- Jacket round a cooling coil. Solvent vapour rises into it, and the liquid drips back into a thimble below, 33 mm inside.
- Datum: the axis, and the wide end of the joint at the bottom. That joint fits an NS 45/40 socket with a 0.1 mm sleeve.
- The coil is 28 mm across, made beforehand. Its two water ends, 6 mm outside and 4 mm inside, point backward 18 mm behind the axis, at heights of 160 and 186 mm.
- Each takes a hose cap with GL14 thread, 19 mm across, which presses a gasket of 12 mm on a rim 36 mm behind the axis.
- A domed top with a vent, 40 mm outside, closes it from 203 mm up.
- Put aside, it hangs in a ring of 45.6 mm bore, its ground face untouched.
- Loads: 50 N pressed down; water at 1 bar, tested at 3.
- Hexane, acetone, ethanol vapour.
- 1,800 a year.

A finished coil can't pass the 21 mm mouth at the bottom, so this body stays open at the top. The coil goes in there, its ends are sealed to the two necks, and the dome is fused on last. The glass is borosilicate 3.3, worked on a lathe and annealed; the cone is ground after that.

The jacket is a 40 x 1.6 mm tube, which leaves 4.4 mm round the coil for vapour. Pressed with 50 N it sees 50 / 193 = 0.3 MPa.

Under the cone a lip of 25 mm outside runs on for 7 mm. Drops leave its edge well within the 33 mm thimble.

Just above the cone the glass swells to about 48 mm. This bulge sits on the parking ring's 45.6 mm bore, while the 45 mm cone hangs free and can't wedge.

The necks point backward, 26 mm apart, so two 19 mm caps have 7 mm between them. Each ends in 11 mm of GL14 thread and a 9 mm mouth, whose rim carries the gasket.

The part in FreeCAD (millimetres):

```python
"""Condenser."""

import FreeCAD as App
import Part
from FreeCAD import Vector
from math import sin, tan

GL_D = 14
GL_LENGTH = 11
GL_RIM = 36
NS45 = (22.5, 20.5, 40)
GLASS_WALL = 2
TUBE_D = 6
TUBE_WALL = 1
JACKET_R = 20
JACKET_WALL = 1.6
PORT_Z = (160, 186)
PORT_END, DOME_Z = 18, 203
LIP_R, LIP_L, BULGE = 12.5, 7, 2.5


def rounded(points):
    """Turns each corner (r, z, radius) into a line and an arc (end, point on the way)."""
    out = []
    for i, p in enumerate(points):
        at = Vector(p[0], 0, p[1])
        if len(p) != 3:
            out.append((at,))
            continue
        a, b = [(Vector(q[0], 0, q[1]) - at).normalize() for q in (points[i - 1], points[(i + 1) % len(points)])]
        half = a.getAngle(b) / 2
        start = at + a * (p[2] / tan(half))
        end = at + b * (p[2] / tan(half))
        mid = at + (a + b).normalize() * (p[2] / sin(half) - p[2])
        out += [(start,), (end, mid)]
    return out


def outline(points):
    """The face inside a closed row of points, corners and arcs."""
    points = rounded(points)
    edges = []
    for a, b in zip(points, points[1:] + points[:1]):
        if len(b) == 2:
            edges.append(Part.Arc(a[0], b[1], b[0]).toShape())
        else:
            edges.append(Part.LineSegment(a[0], b[0]).toShape())
    return Part.Face(Part.Wire(edges))


def turned(profile):
    """Revolves a profile of (r, z), closed along the axis."""
    face = outline([(0, profile[0][1]), *profile, (0, profile[-1][1])])
    return face.revolve(Vector(0, 0, 0), Vector(0, 0, 1), 360)


def condenser_glass():
    """A round body with side tubes sealed to it."""
    r, w, end, thread = JACKET_R, GLASS_WALL, -NS45[2], GL_RIM - GL_LENGTH
    outer = [(LIP_R, end - LIP_L), (LIP_R, end - LIP_L + 2.5, 2),
             (NS45[1], end), (NS45[0], 0),  # ground face, from its small end up
             (NS45[0], 1, 2), (NS45[0] + BULGE, 4, 3), (r, 10, 10), (r, DOME_Z)]
    room = [(LIP_R - w, end - LIP_L), (LIP_R - w, end - LIP_L + 3.7, 4), (NS45[1] - w, end + 1.2, 2), (NS45[0] - w, 1.5, 3),
            (NS45[0] + BULGE - 2.8, 4, 2), (r - JACKET_WALL, 9, 11), (r - JACKET_WALL, DOME_Z)]
    bore = TUBE_D / 2 - TUBE_WALL
    neck_outer = turned([(5, PORT_END), (5, thread - 2), (GL_D / 2, thread), (GL_D / 2, GL_RIM)])
    neck_inner = turned([(bore, PORT_END), (bore, r - 1), (3.2, r + 1), (3.2, thread - 1.5), (4.5, thread + 1), (4.5, GL_RIM)])

    glass = turned(outer).cut(turned(room))
    for z in PORT_Z:
        port = App.Placement(Vector(0, 0, z), App.Rotation(Vector(1, 0, 0), -90)).toMatrix()
        glass = glass.fuse(neck_outer.transformed(port)).cut(neck_inner.transformed(port))
    return glass.removeSplitter()


result = condenser_glass()
Part.show(result)
```
